Hotel staff change a robot's dust mop by sliding its plate in from the right, and this part holds that plate and lets it tilt 2 degrees each way about a fore-and-aft bolt. The plate has two hooks along its length, their tips 36 mm apart, 2 mm thick and 4.4 mm clear of the plate below them, on necks 24 mm apart outside; once home, the hooks' left ends lie 201 mm left of the bolt and a 2.5 mm hole in the plate lies 140 mm to its right, while its right end stands out at 219 mm for the fingers. Above is a channel 200 mm long, centred on the bolt and 21 mm wide inside, whose legs end 6 mm below the 6 mm bolt, and the hooks' tops lie 12.1 mm below it; the mop presses with 20 N on dusty floors, and 2,000 are needed yearly.

The hooks run the plate's whole length, so their counterpart is a constant section, and an aluminium extrusion gives it without joints. It is sawn to 398 mm. Below, two lips form a slot 36.8 mm wide and 2.6 mm high: 0.6 mm of play lets a gritty plate still slide.

Above, two fins fit inside the channel with 0.3 mm on each side and carry the bolt. The web between lips and fins lies 3.5 mm under the channel's legs, and 3.5 mm at 100 mm from the bolt is 2 degrees, so the carrier is its own tilt stop.

Finding a slot near the floor by feel is hard. The right end is therefore milled to a funnel over its last 30 mm. A hole at the left takes a pressed dowel that stops the plate, and one at 140 mm takes a nut for a ball plunger that drops into the plate's hole.

CAD program (CadQuery, mm):

```python
"""Mop carrier.

x runs to the right from the bolt, y forward from the middle of the section; z = 0 is the slot's ceiling, 11.5 below the bolt's axis.
MOP_PLATE_Z, MOP_CEILING, MOP_TOP and MOP_PIVOT_Z are heights over the floor."""

import math
import cadquery as cq

CLINCH = {3: 4.2, 4: 5.4, 5: 6.4}  # holes for self-clinching nuts
SHEET = 2
MOP_X = (-205, 219)
MOP_BEVEL = 30
MOP_CARRIER_X = (-213, 185)
MOP_PLAY, MOP_FUNNEL = 0.6, [(-30, 12.4), (-15, 18.6), (0, 19.8)]
MOP_PLATE_Z = 5.5
MOP_CEILING = 14.5
MOP_TOP = 16.5
MOP_BEAM = (200, 25, 30)
MOP_PIVOT_Z = 26
MOP_PIVOT_D = 6
MOP_LIP_Z = MOP_CEILING - MOP_PLATE_Z - MOP_PLAY - SHEET
MOP_STOP, MOP_DETENT_X = (MOP_X[0] + MOP_LIP_Z * math.tan(math.radians(MOP_BEVEL)) - 1.5, 15.4), 140


def both_sides(half):
    return [*half, *[(-y, z) for y, z in reversed(half)]]


def holes(plane, points, d):
    """Holes through all, on both sides of the plane."""
    return cq.Workplane(plane).pushPoints(points).circle(d / 2).extrude(50, both=True)


MOP_SLOT = SHEET + MOP_PLAY
MOP_DEPTH = MOP_SLOT + SHEET
MOP_WEB = MOP_TOP - MOP_CEILING
MOP_FIN_Y = MOP_BEAM[1] / 2 - SHEET - 0.3
MOP_FIN_TOP = MOP_PIVOT_Z + 6 - MOP_CEILING
STOP_PIN = (3, 8)
STOP_HOLE_D = STOP_PIN[0] - 0.02
MOP_CARRIER_SECTION = both_sides([(18.4, 0), (18.4, -MOP_SLOT), (12.4, -MOP_SLOT), (12.4, -MOP_DEPTH), (21, -MOP_DEPTH), (21, MOP_WEB),
                                  (MOP_FIN_Y, MOP_WEB), (MOP_FIN_Y, MOP_FIN_TOP), (MOP_FIN_Y - 2.5, MOP_FIN_TOP), (MOP_FIN_Y - 2.5, MOP_WEB)])


def make_mop_carrier():
    left, right = MOP_CARRIER_X
    carrier = (
        cq.Workplane("YZ", origin=(left, 0, 0))
        .polyline(MOP_CARRIER_SECTION).close()
        .extrude(right - left)
    )
    # lips' inner edges, then the corners between the fins
    carrier = carrier.edges("|X").filter(lambda e: 12 < abs(e.Center().y) < 13).fillet(0.5)
    carrier = carrier.edges("|X").filter(lambda e: abs(e.Center().y) < 8 and e.Center().z < 3).fillet(0.5)
    # fin tops and outer edges
    carrier = carrier.edges("|X and >Z").fillet(1)
    carrier = carrier.faces("<Y or >Y").edges(">Z").fillet(1)
    carrier = carrier.faces("<Y or >Y").edges("<Z").fillet(0.5)

    funnel = (
        cq.Workplane("XY", origin=(right, 0, 0))
        .polyline([*[(x, -y) for x, y in MOP_FUNNEL], *MOP_FUNNEL[::-1]]).close()
        .extrude(-MOP_DEPTH)
    )
    return (
        carrier.cut(funnel)
        .cut(holes("XZ", [(0, MOP_PIVOT_Z - MOP_CEILING)], MOP_PIVOT_D + 0.2))
        .cut(holes("XY", [(MOP_DETENT_X, 0)], CLINCH[5]))
        .cut(holes("XY", [MOP_STOP], STOP_HOLE_D))
    )


result = make_mop_carrier()
```
